- Oil is poured into a rotary table's worm housing through a hole in its top face. This plug closes the hole and comes out at each yearly oil change.
- Datum: the housing's top face. The hole starts with a recess 25 mm wide and 4.5 mm deep. An M20 × 1.5 thread follows, down to 17 mm.
- A copper sealing washer, 20 × 24 × 1.5 mm, lies on the floor of the recess.
- The plug should not stand above the top face, which is wiped clear of chips.
- It must open with a simple tool.
- The housing has a breather, so there is no pressure. Warm gear oil below, flood coolant above, which also stands in the recess. IP65.
- 200 a year.

The recess sets the head. It is 24 mm across, which covers the washer, and 3 mm high. With the 1.5 mm washer it fills the 4.5 mm depth, so the plug ends flush.

- **Slot:** a hexagon would stand above the face. A slot 2.5 mm wide and 1.5 mm deep across the head takes a flat bar and leaves half the head's height below it.
- **Relief:** under the head the thread is cut away to 17.6 mm. Thread run-out there would stop the plug before it pressed on the washer.
- **Length:** the plug ends 14 mm below the top face, 3 mm before the housing's thread does, so it seats on the washer and never on the end of the thread.
- **Lead-in:** a 1 mm chamfer helps the fine thread to start.

It is turned from stainless 303, which cuts freely and does not rust in the coolant that stays in the recess. The slot is milled last.

CAD program (build123d, mm):

```python
"""Filler plug."""

from build123d import *

HANGING = (Align.CENTER, Align.CENTER, Align.MAX)
CUT = Mode.SUBTRACT
PLUG_D, PLUG_L, PLUG_THREAD, PLUG_SLOT = 24, 14, (20, 1.5), (2.5, 1.5)


def disc(d, z0, z1, mode=Mode.ADD):
    with Locations((0, 0, max(z0, z1))):
        Cylinder(d / 2, abs(z1 - z0), align=HANGING, mode=mode)


def spin(*outline, mode=Mode.ADD):
    """Revolves an outline of (diameter, z) about z."""
    with BuildSketch(Plane.XZ) as half:
        Polygon(*[(d / 2, z) for d, z in outline], align=None)
    revolve(half.sketch, Axis.Z, mode=mode)


def groove(d0, d1, z, width):
    spin((d0, z), (d1, z), (d1, z + width), (d0, z + width), mode=CUT)


def rims(part, *places):
    """The round edges about z at these (diameter, z)."""
    return [e for e in part.edges().filter_by(GeomType.CIRCLE)
            if any(abs(2 * e.radius - d) < 0.2 and (e.arc_center - Vector(0, 0, z)).length < 0.01 for d, z in places)]


def plug_blank():
    with BuildPart() as plug:
        disc(PLUG_D, -3, 0)
        disc(PLUG_THREAD[0], -PLUG_L, 0)
        chamfer(rims(plug, (PLUG_THREAD[0], -PLUG_L)), 1)
        groove(PLUG_THREAD[0] - 2.4, PLUG_D, -6, 3)  # thread relief
    return plug.part


with BuildPart() as plug:
    add(plug_blank())
    Box(PLUG_D, *PLUG_SLOT, align=HANGING, mode=CUT)

result = plug.part
```
